An operator racks a circuit breaker in and out with the cabinet door shut, by putting a crank through the door onto a screw. Design the port that guides the crank through.

The datum is the door's outer face, on the screw's axis. The door is 2 mm painted sheet with a 32.5 mm hole. A panel nut M32 × 1.5, 5 mm thick, is available to clamp the port from inside. The screw's end is a 14 mm square, 18 mm over its rounded corners, and starts 11 mm behind the datum. A spring-loaded plate stands 37 mm behind the datum. The crank's shank is 25 mm in diameter. With the crank out, the shut door must keep out a 1 mm wire (IP4X).

The crank is inserted by feel and rubs the port at every use, so paint would not last. 600 a year.

Steel rubs on this surface at every racking, so I use stainless 304 and leave it bare. All its surfaces are round about one axis, so it is turned from hollow bar.

The bore is 26 mm: half a millimetre round the crank's shank, and 4 mm round the corners of the screw's square. A cone opens it to 30 mm at the front, so the crank finds its way in.

By itself the port misses IP4X: with the crank out the bore stands open, and the gap round the screw's tip is at least 4 mm where a 1 mm wire must not pass. So I ask the door's designer for a steel lid 40 mm across, sprung shut flat against the rim's face, 4 mm off the door. Its hinge goes beside the rim, because the instruction plate's rivets, 35 mm above the axis, leave little room for one there. The rim's face is flat from 30 to 36 mm across, so the lid seats all round and keeps the wire out. Even with the port 1.45 mm off centre, it laps the mouth by 3.5 mm.

A rim 40 mm across and 4 mm thick covers the door's hole, with its outer edge rounded to 2 mm. Behind it the M32 × 1.5 thread runs back 14 mm. Sheet and nut take 7 mm of that. The end then reaches 3 mm over the screw's tip, which leads the crank straight onto the square, and stays 23 mm clear of the sprung plate.

The thread's relief groove is 2.4 mm long and lies almost wholly inside the door sheet, so the nut can pull up tight. The wall there is still 1.8 mm. But the groove is 29.6 mm across, so the port can sit 1.45 mm off centre in the door's hole, and with only half a millimetre round its shank the crank would then miss the square. So the crank's shank is first wrapped in tape until it just slides in the bore; bare, it would leave the port up to half a millimetre off. The nut is turned finger-tight, the door shut and the crank pushed onto the square, which centres the port. Then the crank comes out, the door is opened, and the nut is pulled up with the port held still.

The model, in FreeCAD:

```python
"""Crank port. Guides the racking crank onto the lead screw; M32 x 1.5 behind its rim."""

import FreeCAD as App
import Part
from FreeCAD import Vector
from math import sqrt

PORT_D, PORT_PITCH, PORT_L, PORT_BORE = 32, 1.5, 14, 26
RELIEF = 1.6

bore = PORT_BORE / 2
root, start = PORT_D / 2 - 0.8 * PORT_PITCH, -RELIEF * PORT_PITCH

# Profile of (radius, z): relief groove at the shoulder, chamfer at the tip
profile = [
    (18, 4),
    (bore + 2, 4),
    (bore, 2),
    (bore, -PORT_L),
    (root, -PORT_L),
    (PORT_D / 2, -PORT_L + 0.8 * PORT_PITCH),
    (PORT_D / 2, start),
    (root, start),
    (root, 0),
    (20, 0),
    (20, 2),
]
points = [Vector(r, 0, z) for r, z in profile]

# The rim's outer corner is rounded, radius 2
middle = Vector(18 + sqrt(2), 0, 2 + sqrt(2))
rounding = Part.Arc(points[-1], middle, points[0]).toShape()

outline = Part.Wire(Part.makePolygon(points).Edges + [rounding])
port = Part.Face(outline).revolve(Vector(0, 0, 0), Vector(0, 0, 1), 360)

result = port
Part.show(result)
```
